Homeowners pour oil into the engine through this part and close it with a dipstick. It stands on a machined boss on the crankcase; its axis rises 36 degrees from the horizontal.

From the boss face, along that axis:
- The boss has a 15 mm bore with a chamfered mouth, sealed by a 12.5 × 1.5 mm O-ring. An M6 thread lies 21 mm to one side.
- The mouth is at 50 mm, which sets the dipstick's oil marks.
- The dipstick seals with a 21 × 2 mm O-ring in a groove 21 mm across, 12 mm inside the mouth.
- Two opposite lugs on the dipstick, 3.8 mm wide, reach 14.7 mm radius. They lie 3 to 5.9 mm inside the mouth and lock with a 30 degree turn.

Expect hot oil, vibration and weather. Make 200,000 a year.

Hot oil and a bolted foot suit glass-filled nylon, PA6-GF30, and the volume pays for an injection mould.

The bore widens in steps towards the mouth, so one core draws out that way. The outside follows it and keeps most walls near 2.5 mm. The mould's halves part along the axis. Their line crosses the lower O-ring groove, so flash there must be checked.

The spigot is 14.8 mm across and 8 mm long. Its groove is 12.6 mm at the floor, which leaves 1.2 mm for the 1.5 mm cord, a 20% squeeze. A 3 mm flange with a lug takes the bolt through a 6.6 mm hole.

At the dipstick's seal the bore is about 24.4 mm, which squeezes the 2 mm cord by about 14%. Two L-shaped slots cut through the wall at the mouth. Their tracks are 3.2 mm high for the 2.9 mm lugs.

The part in FreeCAD (millimetres):

```python
"""Oil filler."""

import FreeCAD as App
import Part
from FreeCAD import Vector

FILLER_BOLT = (-21, 0)

FILLER_LENGTH = 50
FILLER_SLOT = [(-2.2, -6.1), (9.6, -6.1), (9.6, 0), (3.9, 0), (3.9, -2.6), (2, -2.9), (-2.2, -2.9)]


def face_xz(points, z=0):
    """A face in the XZ plane from (x, z) points, raised by z."""
    corners = [Vector(px, 0, pz + z) for px, pz in points]
    return Part.Face(Part.makePolygon(corners + corners[:1]))


def turned(profile):
    """A profile of (radius, z) revolved about the Z axis."""
    return face_xz(profile).revolve(Vector(0, 0, 0), Vector(0, 0, 1), 360)


filler_bore = turned([(0, -8), (5, -8), (5.3, 3), (6.8, 5), (7.1, 21), (9.3, 24), (9.4, 31), (12.17, 34), (12.25, 41), (12.85, 43), (12.95, FILLER_LENGTH), (0, FILLER_LENGTH)])

body = turned([(0, -8), (7.4, -8), (7.4, -5.1), (6.3, -5.1), (6.3, -2.9), (7.4, -2.9), (7.4, 0), (11.4, 0), (11.4, 3), (9.3, 3), (9.6, 20), (11.8, 23), (12, 30), (14.6, 33), (14.9, FILLER_LENGTH), (0, FILLER_LENGTH)])

bolt = Vector(*FILLER_BOLT, 0)
lug = Part.makeBox(abs(FILLER_BOLT[0]), 14, 3, bolt - Vector(0, 7, 0))
lug = lug.fuse(Part.makeCylinder(14 / 2, 3, bolt))
lug = lug.cut(Part.makeCylinder(6.6 / 2, 3, bolt))

result = body.fuse(lug).removeSplitter().cut(filler_bore)

filler_slot = face_xz(FILLER_SLOT, FILLER_LENGTH).extrude(Vector(0, -16, 0))
for turn in (0, 180):
    result = result.cut(filler_slot.rotated(Vector(0, 0, 0), Vector(0, 0, 1), turn))

result = result.removeSplitter()
Part.show(result)
```
